One shaft joins a hollow-bore reducer to a saw's band wheel. Zero is the front face of the front bearing; plus is toward the wheel.

- Two taper roller bearings, bore 60, from -96 to 0. The front one needs a shoulder. A locknut M60x2, 13 wide, sets the play from behind.
- Shaft seal, bore 80: 2 to 12.
- Wheel hub, bore 70: 14 to 98, for a key 20 x 12 x 70, held by the same type of locknut. The fit itself should carry the torque.
- Reducer bore 45: -321 to -151, for a key 14 x 9 x 125.
- The cover's inside is at +117.

Torque is 650 N m, 1100 at peak, at up to 43 rpm. The band pulls sideways with 28.4 kN at +41. Grease behind the seal, coolant in front. 300 a year.

The bearings go on from the rear, so the diameters fall that way: 70 at the shoulder, 60 for both seats, the M60 thread, 56, then 45 for the reducer. Forward, the shaft widens to 80 for the seal. This step also stops the wheel. The seal comes on from the front, lip first, and a square edge on the step could cut the lip. So this edge has a taper 6.2 long at 20°, down to 75.5; the lip runs behind it, and a ring 2.7 wide is left to stop the wheel.

The band bends the shaft most at the front bearing. From its middle the lever is 56 mm, so 28.4 kN gives 1.6 kN m, or 75 N/mm² in 60 mm. In the reducer, 1100 N m on the 39.5 mm left beside the keyway gives 91 N/mm² of shear. The bending reverses with each turn, so I choose 42CrMo4.

The wheel's seat is 70.04, a press fit, with a short taper to lead the hub on. The key is a second safeguard.

The shaft is turned from bar between centres, 433 long. The centre holes are form A 4 x 8.5 to DIN 332; holes only 4 wide that end in a point would be too small for a bar of about 19 kg. Only the seats and the seal's track are ground. It ends at +113, 4 short of the cover.

CAD program (OpenSCAD, mm):

```openscad
// Drive shaft, along z. The front bearing's front face is at z = 64; +z is toward the wheel.

$fn = 192;

PRESS = 0.03;
SEAT = 0.02;
SEAL_W = 10;
HOUSING_W = [-32, 64];
HOUSING_NOSE = 76;
SPINDLE_SEAL_D = 80;
REDUCER_W = -172;
REDUCER_HUB_L = 170;
HUB_W = [78, 162];
WHEEL_BORE = 70;

// A round-ended key seat on the +x side of a shaft along z.
module keyway(width, floor, span) {
    hull()
        for (z = [span[0] + width / 2, span[1] - width / 2])
            translate([floor, 0, z])
                rotate([0, 90, 0])
                    cylinder(d = width, h = width);
}

SHAFT_END = REDUCER_W - REDUCER_HUB_L / 2 + 1;
REDUCER_KEY = [14, 17, [-235, -110]];  // width, floor, span
WHEEL_KEY = [20, 27.5, [84, 154]];
WHEEL_SEAT_END = HUB_W[1] - 4;
SHAFT_THREAD = [HOUSING_W[0] - 16, HOUSING_W[0] + 2];
WHEEL_SEAT = WHEEL_BORE + 2 * SEAT;
WHEEL_THREAD_END = HUB_W[1] + 15;

rear = REDUCER_W + REDUCER_HUB_L / 2;
reducer_seat = 45 - PRESS;
housing_seat = 60 + SEAT;
lead = 1.5;  // chamfers both ends
seal_lead = [75.5, 6.2];  // diameter and length of the taper that leads the seal's lip on
centre_r = 4.25;  // centre holes: form A 4 x 8.5 to DIN 332
pilot_r = 2;
cone_depth = (centre_r - pilot_r) / tan(30);
pilot_depth = 7.4;
centre_depth = pilot_depth + pilot_r / tan(60);  // to the drill's point

// The shaft's half section, as (radius, z).
profile = [
    [0, SHAFT_END + centre_depth],  // centre hole
    [pilot_r, SHAFT_END + pilot_depth],
    [pilot_r, SHAFT_END + cone_depth],
    [centre_r, SHAFT_END],
    [reducer_seat / 2 - lead, SHAFT_END],
    [reducer_seat / 2, SHAFT_END + lead],
    [reducer_seat / 2, rear],
    [56 / 2, rear],
    [56 / 2, SHAFT_THREAD[0]],
    [60 / 2, SHAFT_THREAD[0]],
    [60 / 2, SHAFT_THREAD[1]],
    [housing_seat / 2, SHAFT_THREAD[1]],
    [housing_seat / 2, HOUSING_W[1]],
    [70 / 2, HOUSING_W[1]],
    [70 / 2, HOUSING_NOSE - SEAL_W],
    [SPINDLE_SEAL_D / 2, HOUSING_NOSE - SEAL_W],
    [SPINDLE_SEAL_D / 2, HUB_W[0] - seal_lead[1]],
    [seal_lead[0] / 2, HUB_W[0]],  // leads the seal's lip on
    [WHEEL_SEAT / 2, HUB_W[0]],
    [WHEEL_SEAT / 2, WHEEL_SEAT_END - 2],
    [WHEEL_SEAT / 2 - 0.7, WHEEL_SEAT_END],  // leads the wheel on
    [60 / 2, WHEEL_SEAT_END],
    [60 / 2, WHEEL_THREAD_END - lead],
    [60 / 2 - lead, WHEEL_THREAD_END],
    [centre_r, WHEEL_THREAD_END],
    [pilot_r, WHEEL_THREAD_END - cone_depth],
    [pilot_r, WHEEL_THREAD_END - pilot_depth],
    [0, WHEEL_THREAD_END - centre_depth],  // centre hole
];

difference() {
    rotate_extrude()
        polygon(profile);
    for (key = [REDUCER_KEY, WHEEL_KEY])  // keyed shafts 45 and 70
        keyway(key[0], key[1], key[2]);
}
```
